- Clamps a cylindrical ball nut in the steel runner of a linear slide, so that it cannot shift when thrust reverses.
- The runner's bore is threaded M30 × 1, 10 mm deep from its end face.
- The nut is 28 mm in diameter; its end lies 8 mm below that face.
- Nothing may stand above the face, where a plastic cap seats.
- A 15 mm ball screw turns through the middle.
- An M4 set screw comes in from the side, 4.5 mm below the face, to secure the part.
- Thrust peaks at 2,150 N either way; clamp with about twice that.
- One per slide, 600 a year.

Clamping with 5 kN keeps the joint shut at 2,150 N. On an M30 thread that takes roughly 0.2 × 0.03 × 5,000 = 30 N m, so the ring needs a proper spanner grip inside its own outline.

Two 3 mm holes on a 23.5 mm circle give it. Each pin then pushes with about 1,280 N, or 57 MPa on the hole's wall over the full thickness. The holes sit between thread and bore, with 1.25 mm left on the inside.

The ring is 7.5 mm thick, which ends it 0.5 mm below the runner's face and puts the set screw near the middle of its edge. An 18 mm bore clears the screw by 1.5 mm all round. Chamfers of 0.7 mm start the fine thread cleanly. It is a plain turned part, so free-cutting steel will do, blackened against rust.

The model, in CadQuery:

```python
"""Nut ring. Threaded ring that clamps the ball nut against its shoulder with 5 kN, twice the peak thrust: 30 N m on a pin spanner, then locked by a set screw."""

import cadquery as cq

SCREW_HOLE_D = 18
RING_D = 30
RING_T = 7.5
RING_PIN_D = 3
RING_PIN_PCD = 23.5
RING_EDGE = 0.7


def pair(x, y=0):
    return [(-x, y), (x, y)]


result = (
    cq.Workplane("XY")
    .circle(RING_D / 2)
    .extrude(RING_T)
    .faces("<Z or >Z")
    .edges()
    .chamfer(RING_EDGE)
    .cut(cq.Workplane("XY").circle(SCREW_HOLE_D / 2).extrude(RING_T))
    .cut(
        cq.Workplane("XY")
        .pushPoints(pair(RING_PIN_PCD / 2))
        .circle(RING_PIN_D / 2)
        .extrude(RING_T)
    )
)
```
